When the electronics tray slides into its dry hull, a plug on its end finds a socket at mid-length. This part holds that socket.

All sizes are from the hull's axis. A stiffening ring, with a web from 107 to 152 mm radius, offers a flat forward face with four M6 threads at 122 mm radius, 10° and 36° above the horizontal on each side. The socket is 140 × 50 mm, centred 47 mm up. It stands aft of you, inside the ring, and is held by M4 screws 60 mm either side of centre. Its leads come forward from an area of 90 × 30 mm at its middle.

The plug pushes forward with up to 250 N as its 66 contacts mate. The socket's insert floats 2 mm, so ordinary accuracy will do. We build ten a year.

The plate bridges the ring's opening and takes a push of 250 N, so flat sheet is enough: 4 mm 5052-H32, cut by laser with its holes.

It is a band 76 mm high, cut from a disc of 136 mm radius. It therefore lies on the ring's web at both ends and covers all four M6 holes, but leaves the rest of the bore open. A 100 × 36 mm window lets the leads through with about 5 mm to spare at each end.

The push enters at the M4 screws and leaves at the M6 screws, on average 49 mm further out. The moment is 125 × 49 = 6.1 N·m. The weakest section is beside the window, where two strips of 20 mm remain: 6,100 / 107 = 57 MPa, well under the sheet's yield.

Clearance holes of 4.5 and 6.6 mm suit the floating socket.

The model, in CadQuery:

```python
"""Dock plate. It lies across the web of the hull frame, and carries the dock's socket."""

import math
import cadquery as cq

CLEARANCE = {2: 2.4, 3: 3.4, 4: 4.5, 5: 5.5, 6: 6.6, 8: 9, 10: 11, 12: 13.5, 16: 17.5}


def sin(degrees):
    return math.sin(math.radians(degrees))


def cos(degrees):
    return math.cos(math.radians(degrees))


def polar(radius, degrees):
    return (radius * cos(degrees), radius * sin(degrees))


HULL_D = 324
HULL_R = HULL_D / 2
DOCK = (140, 50)
DOCK_UP = 47
DOCK_WINDOW = (100, 36)
DOCK_PIN_X = 60
DOCK_PLATE_T, DOCK_PLATE_R, DOCK_BOLT_R, DOCK_ANGLES = 4, 136, 122, (10, 36, 144, 170)

DOCK_PLATE_SCREWS = [polar(DOCK_BOLT_R, a) for a in DOCK_ANGLES]
DOCK_SCREWS = [(s * DOCK_PIN_X, DOCK_UP) for s in (-1, 1)]

band = cq.Workplane("XY").center(0, DOCK_UP).rect(2 * HULL_R, DOCK[1] + 26).extrude(DOCK_PLATE_T)
window = cq.Workplane("XY").center(0, DOCK_UP).rect(*DOCK_WINDOW).extrude(DOCK_PLATE_T).edges("|Z").fillet(6)

result = (
    cq.Workplane("XY")
    .circle(DOCK_PLATE_R)
    .extrude(DOCK_PLATE_T)
    .intersect(band)
    .cut(window)
    .faces(">Z")
    .workplane(origin=(0, 0, 0))
    .pushPoints(DOCK_SCREWS)
    .hole(CLEARANCE[4])
    .faces(">Z")
    .workplane(origin=(0, 0, 0))
    .pushPoints(DOCK_PLATE_SCREWS)
    .hole(CLEARANCE[6])
)
```
